The sole of a small biped spreads its weight over four self-adhesive pads, 10 mm across. The datum is the point under the hip axis, x to the rear and y outward. Pads sit at (−34.5, −9), (−31.5, 27), (16, −6.5) and (17.5, 16.5) mm. Two uprights, 2.45 to 2.95 mm thick, stand on it across the foot, each held by an M3 screw from below. The front one is at (−12.2, 5.3), with 6 mm wide tabs 9 mm to either side. The rear one is at (25.2, 0), with 4 mm tabs 6.5 mm to either side. The other foot's axis is 68 mm away, and both feet swing 30° together. All 3.4 N may rest on the front pads. Left and right feet are mirror images, 6,000 soles a year in all, for smooth indoor tables.

Left and right can share one cut shape if neither face has features of its own. So the sole is a plain 2.7 mm acrylic plate, laser cut with through-holes only, and turned over for the other foot.

The outline grows from the pads: circles round the two front pads, a third toe between them, and an R18.5 heel that leaves at least 1.7 mm outside the rear pads. It comes to 83 × 53 mm. It reaches 18 mm inboard, so two soles swung 30° stay 68 × cos 30° − 36 = 23 mm apart.

Slots are 3.2 mm wide for the thickest upright and 0.3 mm longer than the tabs. The weak line runs through the front slots. There 3.4 N acts at 22.3 mm, or 76 N mm, on about 31 mm of remaining width with a section modulus of 38 mm³. The stress is about 2 MPa.

CAD program (FreeCAD, mm):

```python
"""Sole. Drawn as the right sole; the left one is the same plate turned over."""

import math
import FreeCAD as App
import Part
from FreeCAD import Vector

T, T_SCATTER = 2.7, 0.25  # extruded sheet, ordered as 2.7 mm; each sheet is gauged and lies within the scatter either way
PLAY = 0.3  # along a slot, and round a horn's hub
CLEAR = 0.25  # what the thickest sheet leaves across a slot and over a passing screw head
SLOT_W = T + T_SCATTER + CLEAR
M3_HOLE = 3.2
SERVO_MID = 5.3  # from the shaft to the middle of the case
SERVO_COLLAR = 8.3
TAPPING_HEAD_H = 0.7
COLLAR_GAP = TAPPING_HEAD_H + T_SCATTER + CLEAR  # from the servo's collar to the plate that the horn carries; the tapping screws' heads pass through it
LEG_X = 21.7
LEG_TAB = 4.0
FOOT_TAB, FOOT_TAB_AT, REAR_TAB_AT = 6.0, 9.0, 6.5
TOES = ((-33.5, -9.0, 9.0), (-36.0, 8.5, 10.0), (-32.5, 25.5, 9.5))  # x, outward, radius
HEEL = (18.5, 5.0, 18.5)
FOOT_FRONT_X = -LEG_X + T / 2 + COLLAR_GAP + SERVO_COLLAR - T / 2
PIVOT_GAP = PLAY + 2 * T_SCATTER  # between the two rear plates; the horn sets the foot along its axis, and thicker sheet closes this gap twice over
FOOT_REAR_X = LEG_X + T + PIVOT_GAP
UPRIGHTS = ((FOOT_FRONT_X, SERVO_MID), (FOOT_REAR_X, 0))


def tangent_points(a, b):
    """Ends of the line that touches the circles a and b (x, y, radius) and, going from a to b, has them on its left-hand side."""
    way = math.atan2(b[1] - a[1], b[0] - a[0]) - math.acos((a[2] - b[2]) / math.dist(a[:2], b[:2]))
    return [Vector(x + r * math.cos(way), y + r * math.sin(way), 0) for x, y, r in (a, b)]


def crossing(a, b):
    """Point where the circles a and b (x, y, radius) cross, on the left-hand side going from a to b."""
    d = math.dist(a[:2], b[:2])
    way = math.atan2(b[1] - a[1], b[0] - a[0]) + math.acos((a[2] ** 2 + d ** 2 - b[2] ** 2) / (2 * a[2] * d))
    return Vector(a[0] + a[2] * math.cos(way), a[1] + a[2] * math.sin(way), 0)


inner_toe, inner_heel = tangent_points(TOES[0], HEEL)
outer_heel, outer_toe = tangent_points(HEEL, TOES[2])
notches = [crossing(TOES[0], TOES[1]), crossing(TOES[1], TOES[2])]
tips = [Vector(x - r, y, 0) for x, y, r in TOES]

plan = Part.Wire([curve.toShape() for curve in (
    Part.LineSegment(inner_toe, inner_heel),
    Part.Arc(inner_heel, Vector(HEEL[0] + HEEL[2], HEEL[1], 0), outer_heel),
    Part.LineSegment(outer_heel, outer_toe),
    Part.Arc(outer_toe, tips[2], notches[1]),
    Part.Arc(notches[1], tips[1], notches[0]),
    Part.Arc(notches[0], tips[0], inner_toe),
)])
sole = Part.Face(plan).extrude(Vector(0, 0, T))
sole = sole.makeFillet(0.8, [e for e in sole.Edges if e.BoundBox.ZLength > T / 2 and e.CenterOfMass.x < TOES[1][0]])  # between the toes

cuts = []
for (x, y), tab, tab_at in zip(UPRIGHTS, (FOOT_TAB, LEG_TAB), (FOOT_TAB_AT, REAR_TAB_AT)):
    length = tab + PLAY
    for side in (-1, 1):
        corner = Vector(x - SLOT_W / 2, y + side * tab_at - length / 2, -1)
        cuts.append(Part.makeBox(SLOT_W, length, T + 2, corner))
    cuts.append(Part.makeCylinder(M3_HOLE / 2, T + 2, Vector(x, y, -1)))

result = sole.cut(cuts)
Part.show(result)
```
